Robot fingertips wear and get changed for special ones, so this piece must come off with one screwdriver. It forms the end of the finger and carries a glued rubber strip that does the gripping.

Datum: the tip joint's axis; x along the finger, y toward the object.

- Two metal tongues, 1.5 mm thick and 6 mm apart, reach to x = 16.1. Each is 5.2 mm high and has a 2.4 mm hole at x = 12.5.
- Keep a radius of 4 mm round the joint free. Neighbouring fingers allow 18 mm of width.
- Rubber strip: 1 mm thick, 11 mm wide, 8 mm at the end. It bends round 1.5 mm or more.
- With the rubber on, the finger ends at x = 30 and the grip face lies at y = 4.7.
- Small objects are picked up with the very end.
- Up to 9 N at the end.
- 400 a year.

Strength is easy here: 9 N at the end puts only 1 to 2 MPa in the body. The shape is what matters, with two deep narrow slots and a tapering outside. Powder-printed PA12 gives that without tools and lets special tips be made singly.

The slots are 1.8 mm wide for the 1.5 mm tongues, so the tip slides on by hand. One 2.2 mm tapping screw at x = 12.5 holds it. Its 4.6 mm counterbore goes down to the near tongue, so the head bears on metal. The 1.7 mm pilot crosses the core and the far slot.

The body is 13 mm wide, 1 mm more than the strip on each side, and narrows to about 9.7 mm at its end, x = 29 under the rubber. A rebate takes the rubber over the pad, a 35° bevel and a nose of 1.5 mm radius. The bevel thins the end for small objects. The strip's tail lies sunk in the back, where nothing catches it.

The part in FreeCAD (millimetres):

```python
"""Fingertip."""

import math
import FreeCAD as App
import Part
from FreeCAD import Vector

TAPPING_PILOT = 1.7
TAPPING_SEAT = 4.6
PLATE_T = 1.5
HUB_R = 3.5
INNER_GAP = 6
INNER_FACE = INNER_GAP / 2 + PLATE_T
GRIP_Y = HUB_R + 1.2  # the rubber's grip face
TANG_HALF, TANG_END, TIP_SCREW = 2.6, 13.5, 12.5  # the tips slide on two tangs and are held by one screw
TIP_FROM, TIP_L, TIP_W, TIP_PLAY = 5, 30, 13, 0.15
TIP_BACK, TIP_PAD, TIP_CORNER = -4, 4.4, 2.2
TIP_ROWS = [(TIP_FROM, TIP_W, TIP_BACK), (19, TIP_W, TIP_BACK), (24, 12.6, TIP_BACK), (27.5, 11.2, TIP_BACK), (TIP_L, 8.4, TIP_BACK)]  # x, width, back
BEVEL_ANGLE, BEVEL_BLEND, NOSE_R = 35, 6, 1.5  # the radii are those under the facing
FACING_T, FACING_FLAT, FACING_TAIL = 1, 13, 4  # a rubber strip covers pad, bevel and nose, and ends sunk in the back, where nothing pulls at it


def polar(r, angle, origin=(0, 0)):
    return origin[0] + r * math.cos(math.radians(angle)), origin[1] + r * math.sin(math.radians(angle))


def tip_section(x, width, back):
    """The tip's outline across x: a rectangle with rounded corners."""
    low, high = back + TIP_CORNER, TIP_PAD - TIP_CORNER
    side = width / 2 - TIP_CORNER
    corners = [(high, side), (low, side), (low, -side), (high, -side)]
    arcs = [[Vector(x, *polar(TIP_CORNER, 90 * i + 45 * k, at)) for k in range(3)] for i, at in enumerate(corners)]
    edges = []
    for arc, following in zip(arcs, arcs[1:] + arcs[:1]):
        edges.append(Part.Arc(*arc).toShape())
        edges.append(Part.makeLine(arc[2], following[0]))
    return Part.Wire(edges)


FACING_DEEP = GRIP_Y - TIP_BACK - 2 * FACING_T
BEVEL_TOP = polar(BEVEL_BLEND, 90 - BEVEL_ANGLE, (0, -BEVEL_BLEND))
BEVEL_L = (FACING_DEEP + BEVEL_TOP[1] - NOSE_R * (1 + math.cos(math.radians(BEVEL_ANGLE)))) / math.sin(math.radians(BEVEL_ANGLE))
BEVEL_END = polar(BEVEL_L, -BEVEL_ANGLE, BEVEL_TOP)
NOSE_AT = polar(NOSE_R, -90 - BEVEL_ANGLE, BEVEL_END)
FACING_SEAT = Vector(TIP_L - FACING_T - NOSE_R - NOSE_AT[0], GRIP_Y - FACING_T, 0)


def facing_section():
    """The side view of the room for a facing: pad, bevel, nose and tail."""
    pad_end = Vector(0, 0, 0)
    bevel_top, bevel_end = Vector(*BEVEL_TOP, 0), Vector(*BEVEL_END, 0)
    nose_end = Vector(NOSE_AT[0], -FACING_DEEP, 0)
    blend_mid = Vector(*polar(BEVEL_BLEND, 90 - BEVEL_ANGLE / 2, (0, -BEVEL_BLEND)), 0)
    nose_mid = Vector(*polar(NOSE_R, -BEVEL_ANGLE / 2, NOSE_AT), 0)
    tail = NOSE_AT[0] - FACING_TAIL
    around = Part.makePolygon([
        nose_end,
        Vector(tail, -FACING_DEEP, 0),
        Vector(tail, -2 * FACING_DEEP, 0),
        Vector(2 * FACING_FLAT, -2 * FACING_DEEP, 0),
        Vector(2 * FACING_FLAT, FACING_DEEP, 0),
        Vector(-FACING_FLAT, FACING_DEEP, 0),
        Vector(-FACING_FLAT, 0, 0),
        pad_end,
    ])
    return Part.Face(Part.Wire([
        Part.Arc(pad_end, blend_mid, bevel_top).toShape(),
        Part.makeLine(bevel_top, bevel_end),
        Part.Arc(bevel_end, nose_mid, nose_end).toShape(),
    ] + around.Edges))


rows = TIP_ROWS
screw_side = -1

sections = [tip_section(*row) for row in rows]
tip = Part.Face(sections[0]).extrude(Vector(rows[1][0] - rows[0][0], 0, 0))
tip = tip.fuse(Part.makeLoft(sections[1:], True, False, False, 8))

rebate = facing_section().translated(FACING_SEAT + Vector(0, 0, -TIP_W))
tip = tip.cut(rebate.extrude(Vector(0, 0, 2 * TIP_W)))

slot_r = TANG_HALF + TIP_PLAY
slot_end = TANG_END + 0.5
slot_sides = Part.makePolygon([
    Vector(slot_end, slot_r, 0),
    Vector(0, slot_r, 0),
    Vector(0, -slot_r, 0),
    Vector(slot_end, -slot_r, 0),
])
slot_round = Part.Arc(Vector(slot_end, -slot_r, 0), Vector(slot_end + slot_r, 0, 0), Vector(slot_end, slot_r, 0))
slot = Part.Face(Part.Wire(slot_sides.Edges + [slot_round.toShape()]))
slot_t = PLATE_T + 2 * TIP_PLAY
for side in (1, -1):
    z = side * (INNER_GAP + PLATE_T) / 2 - slot_t / 2
    tip = tip.cut(slot.translated(Vector(0, 0, z)).extrude(Vector(0, 0, slot_t)))

seat = Vector(TIP_SCREW, 0, screw_side * INNER_FACE)
tip = tip.cut(Part.makeCylinder(TAPPING_SEAT / 2, TIP_W, seat, Vector(0, 0, screw_side)))
tip = tip.cut(Part.makeCylinder(TAPPING_PILOT / 2, 2 * INNER_FACE + 1, seat, Vector(0, 0, -screw_side)))

result = tip
Part.show(result)
```
